Ahead of a drone's elevator the tailplane is open at the back, and each half needs a wall that closes it, ties the upper and lower skins together and holds back the foam poured in front. Measured back from the tailplane's nose, the foam ends at 184 and the elevator's round nose begins at 189.6. The skins' inner faces are 14.9 apart at 184 and 14.4 at 187. Sideways, the room runs from a rib's faces, 1.5 to port and 4.5 to starboard of the centreline, to end fittings at 409 on both sides. The load is only the foam's pressure while it rises and the skins' shear in flight. Forty a year, in damp sea air.

A straight, flat strip between two skins is laser-cut from 3 mm plywood, which is light and takes adhesive on its edges.

Three millimetres fills the space from 184 to 187 and leaves 2.6 for the elevator's nose to turn. The skins close in toward the back, so the height is set by the rear face, about 14.4. In front, a quarter of a millimetre is left at each skin, which adhesive fills. Bevelled edges would fit closer but need a second operation.

The rib stands off-centre, so the two halves differ by 3 in length. One strip of 389 for both, butted against the rib, would stop 18.5 short of the fitting to port and 15.5 to starboard. Those gaps would be open over the full 14.4 between the skins, and the rising foam would run out through them. Even one of 404 would leave 3.5 to port, where adhesive fills 1 at most. So there are two strips, 407 long to port and 404 to starboard, which leave 0.5 at each fitting for adhesive to fill. The program draws the port one; with 4.5 for the rib's face it draws the starboard one. With no holes and square ends, each can go in either way round.

The part in FreeCAD (millimetres):

```python
"""Port tail web, about its own middle: x runs along the strip, y up between the skins, and z through its thickness."""

import FreeCAD as App
import Part
from FreeCAD import Vector
import math

BOND = 0.15  # bond line on the free side of a formed skin; methacrylate fills it, up to 1 where the sheet has thinned
RIB = 3
PYLON_X = 425
SKIN = 1.05
TAIL_SKIN = 0.85
EDGE = 1.3  # half of a trailing edge, which is two skins thick
RIB_FACE = 1.5  # from the centreline; 4.5 makes the starboard web
FITTING_GAP = 0.5  # between a web and its end fitting; adhesive fills it
FLAP_CHORD = 55
WEB_Y = 11.5
TAIL_CHORD = 252
TAIL_THICK = 0.105
CORNER_W = 16
TAIL_HALF = PYLON_X - CORNER_W


def inset(line, s, t, wall):
    """The point t of a skin's section at s, moved in by wall, square to the skin."""
    u, v = line(s, t)
    du, dv = (b - a for a, b in zip(line(s, t - 0.001), line(s, t + 0.001)))
    nu, nv = -dv / math.hypot(du, dv), du / math.hypot(du, dv)
    lean = sum((b - a) * n for a, b, n in zip(line(s - 0.5, t), line(s + 0.5, t), (nu, nv)))
    return u + nu * wall * math.hypot(1, lean), v + nv * wall * math.hypot(1, lean)


def aerofoil(chord, thick, camber, t):
    """A NACA four-digit section: t runs from -1 at the upper trailing edge round the nose to 1."""
    u = t * t
    half = 5 * thick * chord * (0.2969 * abs(t) - 0.126 * u - 0.3516 * u ** 2 + 0.2843 * u ** 3 - 0.1036 * u ** 4) + EDGE * u
    mean = camber * chord * (u * (0.8 - u) / 0.16 if u < 0.4 else (0.2 + 0.8 * u - u * u) / 0.36)
    return u * chord, mean - math.copysign(half, t)


def tail_line(x, t):
    return aerofoil(TAIL_CHORD, TAIL_THICK, 0, t)


def skin_of(line):
    return TAIL_SKIN if line is tail_line else SKIN


def room_at(line, x, y):
    """How low and how high a rib may reach at y."""
    t = math.sqrt(y / line(x, 1)[0])
    return [inset(line, x, k * t, skin_of(line) + BOND)[1] for k in (1, -1)]


TAIL_HINGE = TAIL_CHORD - FLAP_CHORD
TAIL_WEB_L = TAIL_HALF - FITTING_GAP - RIB_FACE

width = 2 * room_at(tail_line, 0, TAIL_HINGE - WEB_Y + RIB / 2)[1] + 2 * BOND

result = Part.makeBox(TAIL_WEB_L, width, RIB, Vector(-TAIL_WEB_L / 2, -width / 2, -RIB / 2))
Part.show(result)
```
